Two legs hold up the rear of a sheet-steel scrap tray that is shaken to move offcuts along.

- Each stands on an 80 mm wide steel rail whose top is 105 mm above the floor.
- Together they carry one level bar of 40 x 40 x 3 mm square steel tube, whose underside is 474.8 mm above the floor.
- Load on each leg: about 300 N down. The vibrator's 300 N at 50 Hz can also act sideways, shared by the two legs.
- Indoors, among plastic chips.
- We need 24 a year.

The height between rail and bar fixes the length: 474.8 - 105 = 369.8 mm. What remains is the section. The downward load is trivial, so the shaking decides. Half of 300 N at the top bends the foot by 150 x 370 = 55 500 N mm. A 40 x 40 x 3 mm square tube has a section modulus of about 4700 mm³, which gives 12 MPa, low enough for a weld that is shaken 50 times a second.

The same tube as the bar above also makes the joint simple: the faces are flush, and the walls are equally thick where they are welded. On the 80 mm rail it leaves 20 mm either side for the weld. The leg is mild steel, sawn square at both ends, with no holes.

The model, in FreeCAD:

```python
"""Tray leg. z = 0 is its foot, on top of the rail and 105 above the floor."""

import FreeCAD as App
import Part
from FreeCAD import Vector

w, h, wall, length = 40, 40, 3, 369.8  # square tube along z


def prism(w, h, length, radius):
    """A bar along z with rounded corners."""
    box = Part.makeBox(w, h, length, Vector(-w / 2, -h / 2, 0))
    uprights = [e for e in box.Edges if abs(e.CenterOfMass.z - length / 2) < 0.001]
    return box.makeFillet(radius, uprights)


outside = prism(w, h, length, 1.5 * wall)
inside = prism(w - 2 * wall, h - 2 * wall, length, 0.5 * wall)

result = outside.cut(inside)
Part.show(result)
```
